- Stiffens the front edge of a tall plastic side panel and ties it sideways to the frame, so that a 50 N push or pull on the edge does not bow it.
- Datum: inward from the panel's inner face, rearward from the back of its front flange, up from the edge described next.
- Frame: a 4 mm upright plate, from 36 to 40 inward, with a window from 20 to 80 rearward. The window's lower edge is at height 0.
- The panel is held at its ends, 406 below and 236 above.
- Its ribs begin 52 rearward.
- Sliding door arms pass with their outer faces 10 inward, up to 40 below the edge.
- Hooks on the upper door's corners slide behind the panel's front flange: up to 3.6 rearward, 0.8 to 10.5 inward, from 89 below the edge to 229 above.
- The panel is fitted from the side, then lowered 6 mm.
- No screws may show outside.
- One per robot, 3,000 a year.

The panel drops 6 mm as it is fitted, so a hook can catch the window's lower edge by itself. Its notch is 4.4 mm wide for the 4 mm plate, overlaps it by 5 mm and has slanted mouths to find it.

The rest is a steel angle, bonded to the panel so that nothing shows outside. One leg, 34 mm wide, lies against the panel from 6 to 40 mm behind the flange, 2.4 mm clear of the door's hooks and ahead of the ribs. The other stands only 7.5 mm inward, which leaves 2.5 mm to the passing door arms. Even this low rib makes the strip about 15 times stiffer than the flat leg alone.

The hook's arm widens out of the rib only from about 31 mm below the edge, above the highest point of the door arms. The strip runs from 400 mm below to 35 mm above, along the panel's longer free stretch. In 1.5 mm steel it is one laser-cut blank with one bend, powder coated.

The model, in CadQuery:

```python
"""Right jamb strip. x points outward, y rearward, z up; the brief's datum is at x = 205, y = -158, z = 690."""

import cadquery as cq

WIDTH = 416
WALL = 3
TONGUE = (40, 2.5, 5)
STRIP_YS, STRIP_ZS, STRIP_RIB, HOOK_Z = (-152, -118), (290, 725), 7.5, 690  # steel angle behind the panel's front flange, hooked to the frame's upright plate
TRAY_T = 1.5
PROFILE = 20
UPRIGHT_X = 155
DOOR_PLATE_T = 4
RAIL_X = UPRIGHT_X + PROFILE / 2 + DOOR_PLATE_T
FAR = 260


def outline(*corners):
    """A polygon; a third number rounds that corner."""
    points = [c[:2] for c in corners]
    sketch = cq.Sketch().polygon([*points, points[0]])
    for x, y, radius in (c for c in corners if len(c) == 3):
        sketch = sketch.reset().vertices(cq.selectors.NearestToPointSelector((x, y, 0))).fillet(radius)
    return sketch.reset()


def bend_radius(t):
    return t if t <= 3 else 1.25 * t


(y0, y1), (z0, z1), t, r = STRIP_YS, STRIP_ZS, TRAY_T, bend_radius(TRAY_T)
x, outer, inner, jaw = WIDTH / 2 - WALL, RAIL_X + 0.2, RAIL_X - DOOR_PLATE_T - 0.2, HOOK_Z - TONGUE[2]
rib, tip = x - STRIP_RIB, inner - 8
hook = [(outer + 1.5, jaw), (outer, jaw + 1.5), (outer, HOOK_Z + 0.3), (inner, HOOK_Z + 0.3), (inner, jaw + 1.5), (inner - 1.5, jaw)]

angle = (
    cq.Workplane("XY", origin=(0, 0, z0))
    .placeSketch(outline((x, y0), (x, y1, r + t), (tip, y1), (tip, y1 - t), (x - t, y1 - t, r), (x - t, y0)))
    .extrude(z1 - z0)
)
front = (
    cq.Workplane("XZ")
    .placeSketch(outline((x, z0), (rib, z0), (rib, jaw - 22, 10), (outer + 8, jaw, 3), *hook, (tip, jaw, 2), (tip, HOOK_Z + 12, 5), (rib, z1), (x, z1)))
    .extrude(FAR)
)

result = angle.intersect(front)
```
